Sheet-metal stators in a turbomolecular pump are held in a stack between spacer rings. This is the uppermost spacer, and the housing must press the whole stack down through it. Take the top face of the uppermost stator as zero.

- Stator: two half discs, 141.8 mm across and 0.8 mm thick, which need centring and clamping at the rim.
- Ring below: a 141.9 mm pilot, from 0.8 to 3.8 mm below zero.
- Housing: 148 mm bore, with a flat shoulder at +20.2 mm that reaches in to 134 mm.
- An O-ring, 140 mm inside with a 3 mm cord, is the spring. It should be squeezed to 2.3 mm.
- Rotor blades, 132.5 mm across, turn inside at 50,000 rpm. Allow them 0.7 mm or more all round.
- The stack's height varies by a few tenths.
- Vacuum, and 120 °C at bakeout.
- 1,200 a year.

If the shoulder met metal, a tall stack would hold the housing off its seat and a short one would rattle. So the ring stops at 19.8 mm, 0.4 mm under the shoulder, and only the O-ring touches.

The O-ring lies round a 140 mm step, 1.9 mm high. With the 0.4 mm gap that makes the 2.3 mm asked for, and the housing bore closes the outside of the groove.

At the bottom a lip reaches down 3 mm. Its 142 mm bore surrounds the stator halves and centres on the pilot below. It ends 0.8 mm above the pilot's foot, so the clamp force goes through the stator's rim and not the lip.

The 134 mm bore leaves the blades 0.75 mm. Outside, 147.8 mm slides into the housing. It is turned from 6061-T6, all round shapes with parallel faces.

CAD program (build123d, mm):

```python
"""Top ring."""

from build123d import *

GLAND_W = 4
GLAND_H = 2.3
COVER_T = 10
BASE_H = 114
BASE_TOP = COVER_T + BASE_H
ROTOR_D = 132.5
HUB_D = 68
WAIST_D = 84
SKIRT_D = 100
SKIRT_H = 64
BLADE_GAP = 1
TIP_GAP = 0.75
ROWS = [(6, SKIRT_D, 22, 15), (6, WAIST_D, 24, 17), (8, WAIST_D, 28, 20), (11, HUB_D, 26, 27),
        (14, HUB_D, 20, 50)]  # height, root diameter, blades, angle at the tip
LOWER_STATOR, UPPER_STATOR = (6, WAIST_D, 30), (8, HUB_D, 45)  # room in height, hub, angle
STATORS = [LOWER_STATOR, LOWER_STATOR, UPPER_STATOR, UPPER_STATOR]
VANE_T = 0.8
STACK_BORE, STATOR_D, STACK_D, LIP_H, STACK_PLAY = ROTOR_D + 2 * TIP_GAP, 142, 148, 3, 0.1
SHOULDER_GAP = 0.4
ROW_Z = [SKIRT_H + sum(r[0] + s[0] + 2 * BLADE_GAP for r, s in zip(ROWS[:k], STATORS)) for k in range(len(ROWS))]
DRAG_H = 62
DRAG_FLANGE = 8
STACK_Z = BASE_TOP + DRAG_FLANGE
ROTOR_Z = STACK_Z - DRAG_H
RING_Z = [STACK_Z] + [ROTOR_Z + z - BLADE_GAP - stator[0] + VANE_T for z, stator in zip(ROW_Z[1:], STATORS)]
RING_H = [upper - lower - VANE_T for lower, upper in zip(RING_Z, RING_Z[1:])]


def section(*corners):
    """Half section to revolve, from corners (diameter, z) or (diameter, z, chamfer)."""
    with BuildSketch(Plane.XZ) as sketch:
        Polygon(*[(d / 2, z) for d, z, *_ in corners], align=None)
        for d, z, size in (c for c in corners if len(c) == 3):
            chamfer(sketch.vertices().sort_by_distance((d / 2, z))[0], size)
    return sketch.sketch


height = RING_H[3] - SHOULDER_GAP
step = STACK_D - 2 * GLAND_W
step_h = GLAND_H - SHOULDER_GAP

d = STACK_D - 2 * STACK_PLAY
with BuildPart() as spacer:
    revolve(section((STACK_BORE, 0), (STATOR_D, 0), (STATOR_D, -LIP_H), (d, -LIP_H), (d, height - step_h),
                    (step, height - step_h), (step, height), (STACK_BORE, height)))

result = spacer.part
```
